This part holds a 10 kg battery down on its tray in a robot that drives over door sills, where jolts of 3 g lift it with about 300 N. The battery is 180 mm from front to back and 135 mm high, has a 4 mm foam pad on top that should be squeezed by a quarter, and carries two handles on its rear face with 60 mm free between them. From the battery's centre, the tray offers M4 threads 108 mm forward and back, 11 mm either side of the middle, and ends at 118 mm; 200 a year are needed.

A hat-shaped strip over the battery reaches all four threads and comes off with four screws. Its inside height is 138 mm: 135 for the battery and 3 for the squeezed pad, so the feet set the pressure and nobody has to judge it. Inside length is 181 mm, half a millimetre free at each end. The band is 40 mm wide, which passes between the handles and leaves room for two screws side by side in each foot. The feet end at 117 mm, within the tray.

With 300 N spread by a 150 mm pad, the top bends with 150 × (90.5 − 37.5) = 7,950 N mm. On a section of 40 × 2.5 mm that is 191 MPa, under the 235 of the steel. The blank is laser-cut and bent, the feet first, then powder-coated.

The part in build123d (millimetres):

```python
"""Battery strap."""

from build123d import *

SIDES = (-1, 1)  # back, forward
CLEAR = {3: 3.4, 4: 4.5, 5: 5.5, 6: 6.6}
BATTERY = (270, 180, 135)
PAD_T = 4
STRAP_T, STRAP_BAND, STRAP_TOE = 2.5, 40, 117
STRAP_H = BATTERY[2] + PAD_T - 1  # squeezes the pad by a quarter
STRAP_SCREWS = [(d, s * 108) for s in SIDES for d in (-11, 11)]


def nearest(sketch, point):
    return sketch.vertices().sort_by_distance(tuple(point))[0]


def beside(points, distance):
    """The polyline that runs at that distance to the left."""
    points = [Vector(p) for p in points]
    normals = [(b - a).normalized().rotate(Axis.Z, 90) for a, b in zip(points, points[1:])]
    return [p + (m + n) * distance / (1 + m.dot(n)) for p, m, n in zip(points, normals[:1] + normals, normals + normals[-1:])]


def folded(points, t, r=None):
    """Section of a folded sheet that lies to the left of the points; every inner radius is r, or else one thickness."""
    right, left, r = [Vector(p) for p in points], beside(points, t), r or t
    with BuildSketch() as section:
        Polygon(*right, *left[::-1], align=None)
        for k in range(1, len(points) - 1):
            turns_left = (right[k] - right[k - 1]).cross(right[k + 1] - right[k]).Z > 0
            fillet(nearest(section, left[k]), r if turns_left else r + t)
            fillet(nearest(section, right[k]), r + t if turns_left else r)
    return section.sketch


FROM_SIDE = Plane.YZ  # sketches in (y, z), extruded along x


def drilled(places):
    """Drills the part that is being built, square to its skin."""
    for at, d in places:
        with Locations(at):
            Cylinder(d / 2, 16, mode=Mode.SUBTRACT)


y, top = BATTERY[1] / 2 + STRAP_T + 0.5, STRAP_H + STRAP_T
with BuildPart() as p:
    extrude(FROM_SIDE * folded([(STRAP_TOE, STRAP_T), (y, STRAP_T), (y, top), (-y, top), (-y, STRAP_T), (-STRAP_TOE, STRAP_T)], STRAP_T), STRAP_BAND / 2, both=True)
    drilled([(Pos(*at), CLEAR[4]) for at in STRAP_SCREWS])

result = p.part
```
